Six hydraulic valves of pattern ISO 4401-03, each on a sandwich plate and 46 mm wide, need one common base that feeds them and collects their return oil. It stands on a steel deck. From the middle of its footprint, threads for M8 bolts wait at (167, 39) and (−167, −39) mm, the first number running left to right. Walls stand 275 mm to each side, and a ceiling 233 mm above the deck; valves, plates and plugs take 112 mm of that. Pressure and return lines are G1/2 and come from the ends. Each valve has two G1/4 service lines, which leave forward. Pressure reaches 160 bar and flow 29 L/min. The machine is washed down often. 120 a year.

At 120 a year a sawn bar of 6061-T6, milled and drilled, needs no casting tool. The block is 360 × 100 × 90 mm. Stations 50 mm apart leave 4 mm between valves.

Two 19 mm galleries run end to end, drilled from both sides. At 29 L/min the oil moves at 1.7 m/s. Under each valve, pressure and return drillings slant 15° outward to reach their galleries. The two service drillings turn forward at heights of 38 and 72 mm, one over the other, so twelve ports fit in six columns.

The thinnest wall between 6 mm drillings is 4.4 mm: 16 MPa × 6 / 4.4 = 22 MPa, far below yield. The lower service drillings pass 5.5 mm above the galleries.

The valves' face is milled flat. The G1/4 ports get 20 mm spot faces and the ends are skimmed at the G1/2 ports, so every seal bears on a machined surface.

CAD program (build123d, mm):

```python
"""Manifold. Each port's seal bears on a milled face."""

from math import cos, hypot, radians, sin
from build123d import *

X, Y, Z = Vector(1, 0, 0), Vector(0, 1, 0), Vector(0, 0, 1)
SIDES = (1, -1)  # right, left
CUT = Mode.SUBTRACT
CLEAR = {3: 3.4, 4: 4.5, 5: 5.5, 6: 6.6, 8: 9, 10: 11, 12: 13.5, 14: 15.5, 16: 16.5, 20: 22}  # clearance holes
G14 = 13.16
G12 = 20.96
MANIFOLD = (360, 100, 90)
VALVES = 6
VALVE_PITCH = 50
MANIFOLD_SPAN = 334
VALVE_X = [(k - (VALVES - 1) / 2) * VALVE_PITCH for k in range(VALVES)]
VALVE_SCREWS = [(s * x, y) for s in SIDES for x, y in ((15.5, 20.25), (16.25, -20.25))]  # ISO 4401-03, as are the pin and the ports
VALVE_PIN, VALVE_PORT, VALVE_AB, VALVE_PT = (-16.25, -12.75), 6, (7.55, -9.95), (10.4, -1.25)
GALLERY_D, GALLERY_Y, GALLERY_Z, GALLERY_SLANT, SERVICE_Z, SPOT_FACE, SPOT_D, END_FACE = 19, 18, 20, 15, (38, 72), 1, 20, 38


def outline(*corners):
    """A flat shape through (u, v) or (u, v, radius) corners."""
    if sum(a[0] * b[1] - b[0] * a[1] for a, b in zip(corners, corners[1:] + corners[:1])) < 0:
        corners = corners[::-1]
    with BuildSketch() as shape:
        Polygon(*[c[:2] for c in corners], align=None)
        for radius in sorted({c[2] for c in corners if len(c) > 2 and c[2]}):
            places = [c[:2] for c in corners if c[2:] == (radius,)]
            fillet([v for v in shape.vertices() if any(hypot(v.X - x, v.Y - y) < 1e-5 for x, y in places)], radius)
    return shape.sketch


def boss(d, way, length, *starts, mode=Mode.ADD):
    """Round bars that run from each start along way."""
    with Locations([Location(Plane(start, z_dir=way)) for start in starts]):
        Cylinder(d / 2, length, align=(Align.CENTER, Align.CENTER, Align.MIN), mode=mode)


def holes(d, way, depth, *starts):
    boss(d, way, depth, *starts, mode=CUT)


def block(x, y, z, radius=0, about=Plane.XY, mode=Mode.ADD):
    """A block between two x, two y and two z; radius rounds its corners as seen on the plane."""
    u, v, w = {0: (y, z, x), 1: (x, z, (-y[1], -y[0])), 2: (x, y, z)}[[abs(c) > 0.5 for c in about.z_dir].index(True)]
    extrude(about.offset(w[0]) * outline((u[0], v[0], radius), (u[1], v[0], radius), (u[1], v[1], radius), (u[0], v[1], radius)), w[1] - w[0], mode=mode)


def half(size):
    return -size / 2, size / 2


MANIFOLD_SCREWS = [(s * MANIFOLD_SPAN / 2, s * 39) for s in SIDES]


def manifold_holes():
    """Each drilling: starts, way, drill, depth, thread and its depth. Two galleries run through; under each valve P and T slant down to them, and A and B turn out to the front face, one over the other."""
    length, width, height = MANIFOLD
    rows = [([(x, y, height) for x, y in MANIFOLD_SCREWS], -Z, CLEAR[8], height, 0, 0)]
    for s, level, y in zip(SIDES, SERVICE_Z[::-1], VALVE_AB):
        ends, mouths = [(s * length / 2, t * GALLERY_Y, GALLERY_Z) for t in SIDES], [(x, width / 2, level) for x in VALVE_X]
        rows += [
            (ends, -s * X, GALLERY_D, length / 2 + 4, G12, 16),
            (mouths, -Y, 11.8, 18, G14, 14.5),
            (mouths, -Y, VALVE_PORT, width / 2 - y + 4, 0, 0),
            ([(x, y, height) for x in VALVE_X], -Z, VALVE_PORT, height - level, 0, 0),
            ([(x + s * VALVE_PT[0], VALVE_PT[1], height) for x in VALVE_X], Vector(0, s * sin(radians(GALLERY_SLANT)), -cos(radians(GALLERY_SLANT))), VALVE_PORT, height - GALLERY_Z - 2, 0, 0),
        ]
    rows.append(([(x + VALVE_PIN[0], VALVE_PIN[1], height) for x in VALVE_X], -Z, 4, 5, 0, 0))
    rows.append(([(x + u, v, height) for x in VALVE_X for u, v in VALVE_SCREWS], -Z, 4.2, 14, 5, 10))
    return rows


length, width, height = MANIFOLD
with BuildPart() as part:
    block(half(length), half(width), (0, height))
    holes(SPOT_D, -Y, SPOT_FACE, *[(x, width / 2, z) for x in VALVE_X for z in SERVICE_Z])
    for s in SIDES:
        block(sorted((s * (length / 2 - SPOT_FACE), s * length)), half(width), (0, END_FACE), mode=CUT)
    for starts, way, d, depth, thread, tapped in manifold_holes():
        holes(d, way, depth + 1, *[Vector(start) - way for start in starts])
        if thread:
            holes(thread, way, tapped, *starts)

result = part.part
```
